- Carries one front gear motor of a small rover, with the wheel overhung on the motor's shaft, and props up the upper deck.
- Datum: lower deck's top face, its side edge, and the axle's line across the rover.
- Motor: M12 x 1 neck 14 mm long, axle 21.5 mm above the deck, held by a nut 17 mm across flats. Its gearbox, 32 mm across and 22 mm long, lies inboard.
- Upper deck: underside at 38 mm.
- Lower deck: 2 mm thick, 3.4 mm holes for M3 screws from below, 12 mm either side of the axle, 13 and 22 mm in from the edge. No spanner fits under the gearbox.
- A hexagonal pillar, 5.5 mm across flats, stands on the lower deck, its middle 21 mm to one side of the axle and 10 mm in from the edge, with a flat toward the axle.
- Wheel load 55 N upward, 35 mm outside the deck's edge; motor torque 3.3 N m when jammed.
- Outdoors, dry. Ten a year.

The overhung wheel decides the thickness. Its 55 N acts 36 mm from the middle of the upright, a moment of 2.0 N m. At the neck hole a 36 mm wide upright keeps 23.8 mm of metal. At 2.5 mm thick that gives 80 MPa, which S355 carries easily; at 1.5 mm it would be 222 MPa.

The bracket is one laser-cut blank with one bend, zinc-plated against damp. I use the cold-forming grade, S355MC, because the inside radius equals the thickness. The upright is 38 mm high, so the upper deck rests on it, and its top corners are rounded to 10 mm. A 12.2 mm hole takes the neck. The width of 36 mm stays clear of the pillar by 0.25 mm, but only with a flat of the pillar toward the bracket; a corner would foul the foot.

The foot reaches 28 mm inboard, past the second row of screws, and lies 3 mm below the gearbox. Nuts could not be held there, so its four holes are tapped M3, drilled after bending.

CAD program (build123d, mm):

```python
"""Motor bracket. No spanner reaches under the gearbox, so the foot is tapped."""

from build123d import *

M3 = 3
WHEEL_D = 100
AXLE_Z = WHEEL_D / 2
FLOOR, GAP = 28.5, 38  # upper face of the bottom plate, and the room between the plates
BRACKET_W = 36
BRACKET_R = 10
BRACKET_HOLE, BRACKET_HOLE_Z = 12.2, AXLE_Z - FLOOR  # for an M12 neck
MOTOR_BRACKET_T = 2.5  # carries an overhung wheel
MOTOR_FOOT_L = 28
FOOT_R = 2
FOOT_X = 12
MOTOR_FOOT_HOLES = [(x, y) for x in (-FOOT_X, FOOT_X) for y in (13, 22)]
thickness = MOTOR_BRACKET_T
foot = MOTOR_FOOT_L
holes = MOTOR_FOOT_HOLES
hole_d = M3

with BuildPart() as bracket:
    with BuildSketch(Plane.YZ) as side:
        Polygon((0, 0), (foot, 0), (foot, thickness), (thickness, thickness), (thickness, GAP), (0, GAP), align=None)
        fillet(side.vertices().sort_by_distance((thickness, thickness, 0))[0], thickness)
        fillet(side.vertices().sort_by_distance((0, 0, 0))[0], 2 * thickness)
    extrude(amount=BRACKET_W / 2, both=True)
    fillet(bracket.edges().filter_by(Axis.Y).group_by(Axis.Z)[-1], BRACKET_R)
    fillet(bracket.edges().filter_by(Axis.Z).group_by(Axis.Y)[-1], FOOT_R)
    with Locations(Plane.XZ * Pos(0, BRACKET_HOLE_Z)):
        Hole(BRACKET_HOLE / 2)
    with Locations(*holes):
        Hole(hole_d / 2)

result = bracket.part
```
